Carrying an 8 kg dispensing head up and down, this part bolts to four guide blocks and a ball-nut housing behind it, and takes a flat head plate, 14 mm thick at its M6 x 25 countersunk screws, against its front. From the centre of the block faces, x right and z up, the blocks sit at x ±60, z ±34; each is 34 mm wide and 61.4 mm long, with M4 threads 26 x 26 mm apart. The nut housing's M6 threads are at x ±19, z −3 and 19. The head plate's screws are at x ±55, z −2 and 56. If the head runs into something, the drive can push with 4,300 N. The product sells 120 a year with one in each.

Guides, drive and head all meet here, and the head plate must lie flat over everything. I mill a plate from 6061-T6 on both sides, 180 x 136 mm and 12 mm thick. It covers the blocks, which span 154 x 129 mm, and weighs 0.8 kg, which the drive has to hold up.

Block and housing screws sit in counterbores 0.5 mm deeper than their heads, so none touches the head plate.

A crash loads the four housing screws in shear. At 9 kN of preload and a friction of 0.15 they hold 4 × 9,000 × 0.15 = 5,400 N, more than the drive's 4,300 N.

The four head threads go right through. The screws reach 25 − 14 = 11 mm in, so the upper pair stops 1 mm short of the blocks behind.

A shoulder 5 mm wide and 3 mm high, from x = −43 to −38, bears on the inner flanks of the left blocks and keeps the plate square to the travel.

CAD program (CadQuery, mm):

```python
"""Z slide. The origin is the centre of the block faces; x runs right, y up (the brief's z) and z forward, towards the head plate."""

import cadquery as cq


def pair(half, middle=0):
    return (middle - half, middle + half)


def grid(xs, ys):
    return [(x, y) for x in xs for y in ys]


CLEAR = {3: 3.4, 4: 4.5, 5: 5.5, 6: 6.6, 8: 9, 10: 11}
COUNTERBORE = {3: 6, 4: 8, 5: 10, 6: 11}
SADDLE_T = 12

# A profile rail and its block (ISO 12090-1).
GUIDE_SCREW = 4
BLOCK_W = 34
BLOCK_HOLES = (26, 26)
SHOULDER_W, SHOULDER_H = 5, 3  # rails and blocks are pushed against a shoulder and then screwed down

Z_SLIDE = (180, 136)
HEAD_PLATE_HOLES = grid(pair(55), (-2, 56))
GAUGE, BLOCK_GAP, NUT_OFFSET = 120, 68, 8
HOUSING_HOLES = grid(pair(19), pair(11, NUT_OFFSET))


def block_holes():
    across, along = BLOCK_HOLES
    return [
        spot
        for x, y in grid(pair(GAUGE / 2), pair(BLOCK_GAP / 2))
        for spot in grid(pair(across / 2, x), pair(along / 2, y))
    ]


def saddle_plate(size):
    """Its shoulder lies against two blocks. The nut housing is tightened last, with the nut run up to the fixed bearing."""
    shoulder = cq.Workplane("XY", origin=((BLOCK_W - GAUGE) / 2, 0, -SHOULDER_H)).box(
        SHOULDER_W, size[1], SHOULDER_H, centered=(False, True, False)
    )
    return (
        cq.Workplane("XY")
        .box(size[0], size[1], SADDLE_T, centered=(True, True, False))
        .edges("|Z")
        .fillet(3)
        .union(shoulder)
        .copyWorkplane(cq.Workplane("XY", origin=(0, 0, SADDLE_T)))
        .pushPoints(block_holes())
        .cboreHole(CLEAR[GUIDE_SCREW], COUNTERBORE[GUIDE_SCREW], GUIDE_SCREW + 0.5)
        .pushPoints(HOUSING_HOLES)
        .cboreHole(CLEAR[6], COUNTERBORE[6], 6 + 0.5)
    )


slide = (
    saddle_plate(Z_SLIDE)
    .copyWorkplane(cq.Workplane("XY", origin=(0, 0, SADDLE_T)))
    .pushPoints(HEAD_PLATE_HOLES)
    .hole(6)
)

result = slide
```
